Inside a robot arm's joint, a plate closes the motor space, holds the rear bearing of the hollow motor shaft and carries the brake and the drive board. Heights are from the housing's shoulder.

- Housing: aluminium, 82.4 mm bore below the shoulder, 104 mm above it, four M4 threads on a 94 mm circle.
- Bearing: 25 x 37 x 7 mm, its lower face 2 mm below the shoulder, with a 1 mm wave washer above it. The shaft runs at 3000 rpm.
- Brake: 72 mm across, 1.5 N m, three M3 screws on a 64 mm circle.
- Board: three M3 posts on an 88 mm circle.
- Motor leads, 4 mm thick, in a soft sleeve of 5.4 mm outside, must pass beside the brake.
- 150 a year.

The bearing must run true to the motor, so the plate centres itself: a pilot of 82.36 mm enters the 82.4 mm bore by 2 mm. The bearing seat is bored in the same setting. Above the shoulder the plate is 103 mm across and doesn't touch the 104 mm wall.

The seat is 37 mm wide and 8 mm deep, for the bearing and its wave washer. A 2 mm lip with a 33 mm bore backs the washer, which takes the play out of the bearing.

The flange is 8 mm thick and gives the M3 threads ample length. The brake loads them lightly: 1.5 N m / 32 mm / 3 = 16 N each.

One 5.2 mm hole, 38.6 mm from the axis, lets the sleeved leads through between brake and housing wall. It reaches 41.2 mm from the axis and the pilot only 41.18 mm, so alone it would slit the pilot's rim and leave thin, sharp edges beside the leads. An 8 mm counterbore round this hole, 2 mm deep from the motor's side, clears the pilot away there. The rest of the rim still centres the plate.

6061 expands like the housing. It is turned from bar, drilled, counterbored and tapped.

The model, in build123d:

```python
"""Large bearing plate. The housing's shoulder lies at z = 10; the motor is below and the brake above."""

import math
from types import SimpleNamespace
from build123d import *

CLEAR = {2.5: 2.9, 3: 3.4, 4: 4.5, 5: 5.5, 6: 6.6, 8: 9, 10: 11}
SLIP = 0.04
EDGE = 0.5  # lead-in chamfer
BOARD_T = 1.6
JOINT_GAP = 0.5
LARGE = SimpleNamespace(
    name="Large", d=116, mouth=64.5, port=75.5, top=78, rim=48, cap_r=9, band=12, arch=(48, 32),
    neck=110, socket=98, spigot=11, radial=4, radial_l=12, radial_n=10, radial_in=5.7, radial_deep=9.5, recess=74, recess_deep=5,
    pocket=110, seat=-46, out_z=-63, gear_flange=109, gear_t=8, gear_d=90, gear_top=-28.5, gear_pcd=100, gear_screw=4, gear_screw_l=16,
    out_d=76, out_pcd=62, out_screw=5, out_screw_l=16, in_d=72, in_z=-24, in_pcd=63, in_screw=3, in_screw_l=6, in_bore=25, in_t=3,
    stator=85, stack=13, stack_z=-12, coil=5.5, coil_rim=2.2, air=63, rotor_bore=51, waist=82.4,
    room=104, plate_z=10, plate_t=8, plate_pcd=94, plate_screw=4, plate_screw_l=16, bearing="6805", shaft=25, race=37, race_w=7, shaft_bore=20,
    brake_d=72, brake_h=18, brake_pcd=64, brake_screw=3, brake_screw_l=25, post_pcd=88, low_post=30, high_post=20, board_d=98,
    tube=18, tube_wall=3, tube_foot=15, tube_tip=15, tip_bearing="6702", tip_race=21, tip_w=4, bus_plug=-31.5, port_plug=25, wrist_plug=-42, brake_plug=(-30, 6), notch=15, notch_deep=8,
    ring_d=38, ring_t=6.5, seal_bore=100, seal_w=4.5, window=18, window_z=29, cable=3.4, lead=4, ratio=120, rated=115, peak=217, speed=150,
)
SMALL = SimpleNamespace(
    name="Small", d=76, mouth=46.5, port=55.5, top=56, rim=32, cap_r=6, band=9, arch=None,
    neck=71, socket=63, spigot=8, radial=3, radial_l=10, radial_n=6, radial_in=4.1, radial_deep=8.1, recess=44, recess_deep=3.5,
    pocket=70.6, seat=-33, out_z=-45, gear_flange=70, gear_t=6, gear_d=56, gear_top=-22, gear_pcd=63, gear_screw=3, gear_screw_l=12,
    out_d=46, out_pcd=36, out_screw=3, out_screw_l=12, in_d=41, in_z=-18, in_pcd=34, in_screw=2.5, in_screw_l=6, in_bore=15, in_t=2.5,
    stator=50, stack=8, stack_z=-8, coil=4, coil_rim=1.6, air=35, rotor_bore=26, waist=48.4,
    room=66, plate_z=7, plate_t=5.5, plate_pcd=58, plate_screw=3, plate_screw_l=12, bearing="6803", shaft=17, race=26, race_w=5, shaft_bore=13,
    brake_d=44, brake_h=11, brake_pcd=38, brake_screw=2.5, brake_screw_l=16, post_pcd=55, low_post=23, high_post=12, board_d=63,
    tube=12, tube_wall=2.5, tube_foot=10, tube_tip=9, tip_bearing="679", tip_race=14, tip_w=4.5, bus_plug=-22, port_plug=16, wrist_plug=None, sensor_plug=-16, brake_plug=(-18, 3), notch=11, notch_deep=4,
    ring_d=24, ring_t=5.5, seal_bore=62, seal_w=3.5, window=12, window_z=21.5, cable=2.2, lead=2, ratio=100, rated=10, peak=34, speed=180,
)
PLATE_SCREWS = 4
PILOT_L, BRAKE_HUB_L, READ_GAP, POST_ANGLE = 2, 5, 1.5, 60
RING_LIP = 0.5
for m in (LARGE, SMALL):
    m.port_d = m.d - 2
    m.port_bore = m.socket - 5
    m.brake_z = m.plate_z + m.plate_t
    m.board_z = m.brake_z + m.low_post
    m.ring_z = m.board_z + BOARD_T + READ_GAP + 1
    m.wheel_z, m.wheel_top = m.brake_z + m.brake_h + BRAKE_HUB_L + 0.3, m.board_z - READ_GAP - 0.5
    m.boss_z = m.board_z + BOARD_T + m.high_post
    m.flange_z = -m.mouth - JOINT_GAP - m.spigot
    m.tip_z = m.wheel_top - RING_LIP - m.tip_w
    m.tube_l = m.ring_z + m.ring_t - RING_LIP - m.flange_z - m.recess_deep
DOWN = (Align.CENTER, Align.CENTER, Align.MAX)


def ring_of(pcd, count, z=0, start=0):
    return [Rot(0, 0, start + 360 * k / count) * Pos(pcd / 2, 0, z) for k in range(count)]


def outline(corners, plane=Plane.XY):
    """A flat face through corners (u, v), or (u, v, radius) where they are rounded."""
    if sum(a[0] * b[1] - a[1] * b[0] for a, b in zip(corners, corners[1:] + corners[:1])) < 0:
        corners = corners[::-1]
    face = Face(Wire.make_polygon([corner[:2] for corner in corners]))
    for u, v, radius in (corner for corner in corners if len(corner) == 3):
        face = face.fillet_2d(radius, [min(face.vertices(), key=lambda p: math.dist((p.X, p.Y), (u, v)))])
    return plane * face


def turned(profile):
    """Half section of a round piece about z, from (diameter, z); a third number is a chamfer, a negative one a radius."""
    points, corners = [Vector(p[0] / 2, p[1]) for p in profile], []
    for k, (here, given) in enumerate(zip(points, profile)):
        size = given[2] if len(given) == 3 else 0
        if size > 0:
            corners += [tuple(here + (beside - here).normalized() * size)[:2] for beside in (points[k - 1], points[(k + 1) % len(points)])]
        else:
            corners.append((here.X, here.Y, -size) if size else (here.X, here.Y))
    return outline(corners, Plane.XZ)


def holes(places, d, depth):
    """Holes in the piece that is being built, from each place along its -z."""
    with Locations(*[place * Pos(0, 0, 0.5) for place in places]):
        Cylinder(d / 2, depth + 0.5, align=DOWN, mode=Mode.SUBTRACT)


def plate_screws(m, z):
    return ring_of(m.plate_pcd, PLATE_SCREWS, z, 45)


def posts(m, z):
    return ring_of(m.post_pcd, 3, z, POST_ANGLE)


def brake_screws(m, z):
    return ring_of(m.brake_pcd, 3, z)


def lead_hole(m, z):
    """Where the motor's leads pass the bearing plate."""
    return Rot(0, 0, 90) * Pos((m.brake_d + m.waist) / 4, 0, z)


WAVE_WASHER_T = 1
m = LARGE

low, top, pilot = m.plate_z - PILOT_L, m.brake_z, m.waist - SLIP
lip = low + m.race_w + WAVE_WASHER_T
with BuildPart() as plate:
    revolve(turned([(m.race, low, EDGE), (pilot, low, EDGE), (pilot, m.plate_z), (m.room - 1, m.plate_z, EDGE), (m.room - 1, top, EDGE), (m.race - 4, top), (m.race - 4, lip), (m.race, lip)]), Axis.Z)
    holes(plate_screws(m, top), CLEAR[m.plate_screw], m.plate_t + PILOT_L + 1)
    holes(posts(m, top), 3, m.plate_t + PILOT_L + 1)
    holes(brake_screws(m, top), m.brake_screw, m.plate_t + PILOT_L + 1)
    holes([lead_hole(m, low) * Rot(180, 0, 0)], m.lead + 4, PILOT_L)  # counterbore that clears the pilot's rim away beside the leads
    holes([lead_hole(m, top)], m.lead + 1.2, m.plate_t + PILOT_L + 1)

result = plate.part
```
